- Two toothed belts drive a robot's wrist, each over two of these at 1 to 1. One shape must fit all four shafts.
- Belts: HTD 5M, 9 mm wide, 600 and 450 mm long, on centres of 240 and 165 mm.
- Datum: the shoulder on each shaft. From there the shaft is 14 mm across and 12 long, with a 5 × 10 mm round-ended key and an M4 thread in its end.
- The belt's middle runs 7.25 mm from the datum.
- On the motors a fixed face lies 0.5 mm behind the datum. On one shaft the shoulder is the inner ring of a sealed 15 × 28 bearing, about 20 mm across. The bearing's outer ring and the sleeve that holds it, 40 mm across, end level with the datum and don't turn with the shaft.
- A flat disc, 43 across, is screwed on the outer end and guides the belt there.
- Torque 1.3 N m, peak 2.4; up to 5,100 rpm; frequent reversals.
- 3,200 a year.

Belt length and centres settle the teeth: (600 − 2 × 240)/5 = 24, and the shorter belt gives the same. The outside is then 37.05 mm.

I turn the body from 6061-T6, which keeps the inertia low, mill the grooves one by one, broach the keyway and anodise against belt wear. The tooth corners are rounded by 0.5. At peak the key presses with 2.4/0.007 = 343 N on about 10 mm², 34 MPa, which the aluminium carries.

A boss 19 across and 0.5 high meets the shoulder. It touches only the bearing's inner ring, and holds the flange 1 mm off the motor's fixed face and 0.5 mm off the bearing's outer ring and sleeve. The flange is 43 across and 1.5 thick, and guides the belt's inner edge.

The outer end has no flange, so the cutter comes in from there and stops at the inner flange; the separate disc closes it. The teeth are 10.5 long for the 9 mm belt. The whole is 12.5 long, 0.5 more than the shaft, so the end screw clamps the pulley and not the shaft.

CAD program (build123d, mm):

```python
"""Pulley. Heights count from the motor's flange: the shoulder on the shaft, the brief's datum, is at z = 3.5, and the outer end is up."""

import math
from collections import namedtuple
from types import SimpleNamespace as Sizes
from build123d import *

X, Y, Z = Vector(1, 0, 0), Vector(0, 1, 0), Vector(0, 0, 1)
STOCK = 3
LEAD_IN = 0.6
PRESS = 0.02
PITCH = {3: 0.5, 4: 0.7, 5: 0.8, 6: 1.0, 8: 1.25, 10: 1.5, 12: 1.75}
TAP_DRILL = {3: 2.5, 4: 3.3, 5: 4.2, 6: 5.0, 8: 6.8, 10: 8.5, 12: 10.2}
DRILL_POINT, BACKLASH = 140, 0.06


def on(origin, way, x=None):
    """A plane at origin that faces the given way."""
    return Plane(origin, x_dir=x or (Y if abs(way.X) > 0.5 else X), z_dir=way)


def polar(r, angle):
    return r * math.cos(math.radians(angle)), r * math.sin(math.radians(angle))


def turned(profile, at=Plane.XY):
    """A solid of revolution from corners (radius, height); a third number rounds that corner."""
    with BuildSketch() as half:
        Polygon(*[p[:2] for p in profile], align=None)
        for r, z, *blend in profile:
            if blend:
                fillet(half.vertices().sort_by_distance((r, z, 0))[0], blend[0])
    return Solid.revolve(Plane.XZ * half.face(), 360, Axis.Z).transform_shape(at.reverse_transform)


def rod(d, low, high, at=Plane.XY, centre=(0, 0)):
    return Solid.make_cylinder(d / 2, high - low, at.shift_origin(at.from_local_coords(centre)).offset(low))


def slab(width, height, radius, centre=(0, 0), angle=0):
    with BuildSketch() as outline:
        with Locations(Pos(*centre) * Rot(0, 0, angle)):
            RectangleRounded(width, height, radius)
    return outline.face()


def hull(*circles):
    """The outline drawn tight round circles (x, y, radius), given anticlockwise."""
    ways = []
    for (x0, y0, r0), (x1, y1, r1) in zip(circles, circles[1:] + circles[:1]):
        ways.append(math.degrees(math.atan2(y1 - y0, x1 - x0) - math.acos((r0 - r1) / math.hypot(x1 - x0, y1 - y0))))
    spot = lambda c, a: Vector(c[0], c[1]) + Vector(*polar(c[2], a))
    edges = []
    for k, c in enumerate(circles):
        a, b = ways[k - 1], ways[k]
        edges.append(Edge.make_three_point_arc(spot(c, a), spot(c, a + (b - a) % 360 / 2), spot(c, b)))
        edges.append(Edge.make_line(spot(c, b), spot(circles[(k + 1) % len(circles)], b)))
    return Face(Wire(edges))


Facing = namedtuple("Facing", "name on width height centre over", defaults=((0, 0), STOCK))  # a flat
Rim = namedtuple("Rim", "name on inner outer over", defaults=(STOCK,))  # a ring-shaped flat
Bore = namedtuple("Bore", "name on d depth cored fit over at", defaults=(0, False, 0, ((0, 0),)))  # cored: the hole that is there
Drilled = namedtuple("Drilled", "name on at d depth over fit", defaults=(0, False))  # fit: reamed
Spotted = namedtuple("Spotted", "name on at d over")  # a counterbore that ends on the plane
Pocket = namedtuple("Pocket", "name on width height radius depth centre angle over", defaults=((0, 0), 0, 0))  # narrow, or round a cored hole
Notch = namedtuple("Notch", "name on angle root depth", defaults=(6,))  # a zero mark, cut into a rim from outside down to the root's radius
FACING_CORNER, RIM_OVERRUN, NOTCH_WIDTH, NOTCH_RUN = 25, 2, 4, 14


def point_of(d):
    return d / 2 / math.tan(math.radians(DRILL_POINT / 2))


def tap_drill_depth(f):
    return f.through + 1 if f.through else f.depth + 3 * PITCH[f.m]


def before_reamer(f):
    """Diameter and depth of the drill."""
    return round(f.d - 0.2, 1) if f.d < 13 else round(f.d) - 0.5, f.depth + 0.6


def removed(f):
    """The metal that a feature takes away."""
    if isinstance(f, Facing):
        return [Solid.extrude(f.on * slab(f.width, f.height, FACING_CORNER, f.centre), f.on.z_dir * (f.over + RIM_OVERRUN))]
    if isinstance(f, Rim):
        return [turned([(f.inner / 2, 0), (f.outer / 2, 0), (f.outer / 2, f.over + RIM_OVERRUN), (f.inner / 2, f.over + RIM_OVERRUN)], f.on)]
    if isinstance(f, Pocket):
        return [Solid.extrude(f.on.offset(-f.depth) * slab(f.width, f.height, f.radius, f.centre, f.angle), f.on.z_dir * (f.depth + f.over))]
    if isinstance(f, Notch):
        slot = hull((*polar(f.root + NOTCH_WIDTH / 2, f.angle), NOTCH_WIDTH / 2), (*polar(f.root + NOTCH_RUN, f.angle), NOTCH_WIDTH / 2))
        return [Solid.extrude(f.on.offset(-f.depth) * slot, f.on.z_dir * (f.depth + STOCK))]
    if isinstance(f, Bore):
        r, c = f.d / 2, LEAD_IN if f.fit else 0
        profile = [(0, -f.depth), (r, -f.depth), *([(r, -c), (r + c, 0), (0, 0)] if c else [(r, f.over), (0, f.over)])]
    elif isinstance(f, Spotted):
        profile = [(0, 0), (f.d / 2, 0), (f.d / 2, f.over), (0, f.over)]
    elif isinstance(f, Drilled):
        core, deep = before_reamer(f) if f.fit else (f.d, f.depth)
        profile = [(0, -deep - point_of(core)), *[(core / 2, -deep), (core / 2, -f.depth)] * f.fit, (f.d / 2, -f.depth), (f.d / 2, f.over), (0, f.over)]
    else:
        core, deep, thread = TAP_DRILL[f.m], tap_drill_depth(f), f.through + 1 if f.through else f.depth
        profile = [(0, -deep - point_of(core)), (core / 2, -deep), *([(core / 2, -thread)] if thread < deep else []), (f.m / 2, -thread), (f.m / 2, 0), (0, 0)]
    cutter = turned(profile)
    return [cutter.moved(f.on.location * Pos(*p)) for p in f.at]


def machine(features):
    """Cuts the features into the part that is being built."""
    for f in features:
        add(removed(f), mode=Mode.SUBTRACT, clean=False)


def gear_outline(module, teeth, shift=0.0, backlash=BACKLASH):
    """Involute teeth at 20 degrees, one of them on +x."""
    pressure, pitch = math.radians(20), module * teeth / 2
    base, tip, root = pitch * math.cos(pressure), pitch + module * (1 + shift), pitch - module * (1.25 - shift)
    involute = lambda a: math.tan(a) - a
    thick = (module * (math.pi / 2 + 2 * shift * math.tan(pressure)) - backlash) / (2 * pitch)
    half = lambda r: math.degrees(thick + involute(pressure) - involute(math.acos(min(base / r, 1))))
    foot = max(base, root)
    flank = [foot, (foot + tip) / 2, tip]
    edges = []
    for k in range(teeth):
        a, b = 360 * k / teeth, 360 * (k + 1) / teeth
        for side in (-1, 1):
            edges.append(Edge.make_three_point_arc(*[polar(r, a + side * half(r)) for r in flank]))
            if foot > root:
                edges.append(Edge.make_line(polar(root, a + side * half(foot)), polar(foot, a + side * half(foot))))
        edges.append(Edge.make_three_point_arc(polar(tip, a - half(tip)), polar(tip, a), polar(tip, a + half(tip))))
        edges.append(Edge.make_three_point_arc(polar(root, a + half(foot)), polar(root, (a + b) / 2), polar(root, b - half(foot))))
    return Face(Wire(edges))


def teeth(g, low, high):
    """The toothed part of a gear."""
    return Solid.extrude(Pos(0, 0, low) * gear_outline(g.module, g.teeth, g.shift), Z * (high - low))


def tip_radius(g):
    return g.module * (g.teeth / 2 + 1 + g.shift)


def servo(watts, torque, brake, frame, seal=None, panel=0, **sizes):
    name = f"AC servo motor {watts} W, {torque} N m rated, 3000 rpm rated and {6000 if frame == 60 else 4500} at most, {frame} flange, with 24 V brake and 17-bit absolute encoder"
    return Sizes(name=name + ", oil seal on the shaft" * bool(seal), torque=torque, brake=brake, frame=frame, seal=seal, panel=panel, **sizes)


SMALL = dict(flange=6, pilot=50, pilot_h=3, pcd=70, m=4, shaft=14, tip_m=4, cap=54, rotor=30)
MOTOR_4 = servo(400, 1.27, 1.3, 60, seal=(17, 30, 5), shaft_l=30, key=(5, 16), ends=(78, 104, 122), plugs=((66, 14, 14), (94, 12, 14)), grams=(950, 350, 320, 80), **SMALL)
MOTOR_5 = servo(400, 1.27, 1.3, 60, shaft_l=15.5, key=(5, 10), ends=MOTOR_4.ends, plugs=MOTOR_4.plugs, grams=MOTOR_4.grams, **SMALL)
PULLEY_TEETH = 24
Turned = namedtuple("Turned", "outside inside gears keyway cuts cone", defaults=((), (), None, (), None))
Keyseat = namedtuple("Keyseat", "d width middle length")  # in a shaft, on +x
EDGE = 0.5  # chamfer of turned edges


def key_depth(width):
    return 0.6 * width  # DIN 6885: in the shaft


def keyway_to(d, width):
    return d / 2 - key_depth(width) + width + 0.2


def stepped(steps, inside=False, cone=None):
    """The corners of a stepped outline, its convex edges chamfered."""
    points, way = [], -1 if inside else 1
    for k, (d, a, b) in enumerate(steps):
        r = d / 2
        first, last = k == 0 or way * (d - steps[k - 1][0]) > 3 * EDGE, k == len(steps) - 1 or way * (d - steps[k + 1][0]) > 3 * EDGE
        points += ([(r - way * EDGE, a), (r, a + EDGE)] if first and d else [(r, a)]) + ([(r, b - EDGE), (r - way * EDGE, b)] if last and d else [(r, b)])
    if cone:
        points[-2:] = [(r, b - cone[1]), (cone[0] / 2, b)]
    return points


def lathe_piece(t):
    low, high = t.outside[0][1], t.outside[-1][2]
    with BuildPart() as piece:
        add(turned([*stepped(t.outside, cone=t.cone), *(stepped(t.inside, True)[::-1] if t.inside else [(0, high), (0, low)])]))
        for g, a, b in t.gears:
            add(rod(2 * tip_radius(g) + 2, a - 0.01, b + 0.01) - teeth(g, a - 1, b + 1), mode=Mode.SUBTRACT)
        if t.keyway:
            d, width, a, b = t.keyway
            with Locations((0, 0, a)):
                Box(keyway_to(d, width), width, b - a, align=(Align.MIN, Align.CENTER, Align.MIN), mode=Mode.SUBTRACT)
        for f in t.cuts:
            if isinstance(f, Keyseat):
                add(keyseat(f), mode=Mode.SUBTRACT)
            else:
                machine([f])
    return piece.part


def key_plane(f):
    return on((f.d / 2 - key_depth(f.width), 0, f.middle), X, Z)


def keyseat(f, height=None):
    with BuildPart() as slot:
        with BuildSketch(key_plane(f)):
            SlotOverall(f.length, f.width)
        extrude(amount=height or f.width + 2)
    return slot.part


PULLEY_IN, PULLEY_RIM, PULLEY_OUT, PULLEY_OD, PULLEY_FLANGE, PULLEY_GROOVE = 3.5, 5.5, 16, 37.05, 43, (3.4, 2.2)  # from the motor's flange; HTD 5M
PULLEY = Turned([(19, PULLEY_IN, PULLEY_IN + 0.5), (PULLEY_FLANGE, PULLEY_IN + 0.5, PULLEY_RIM), (PULLEY_OD, PULLEY_RIM, PULLEY_OUT)], [(MOTOR_5.shaft + PRESS, PULLEY_IN, PULLEY_OUT)],
                keyway=(MOTOR_5.shaft, MOTOR_5.key[0], PULLEY_IN, PULLEY_OUT))
PULLEY_TIP = 0.5  # radius of the teeth's corners, ISO 13050 H5M

width, depth = PULLEY_GROOVE
with BuildPart() as pulley:
    add(lathe_piece(PULLEY))
    with BuildSketch(Plane.XY.offset(PULLEY_RIM)) as grooves:
        Circle(PULLEY_FLANGE / 2)
        Circle(PULLEY_OD / 2, mode=Mode.SUBTRACT)
        with PolarLocations(PULLEY_OD / 2 - depth + width / 2, PULLEY_TEETH):
            Circle(width / 2)
        fillet(grooves.vertices().filter_by(lambda v: math.isclose(math.hypot(v.X, v.Y), PULLEY_OD / 2, abs_tol=0.01)), PULLEY_TIP)
    extrude(amount=PULLEY_OUT, mode=Mode.SUBTRACT)

result = pulley.part
```
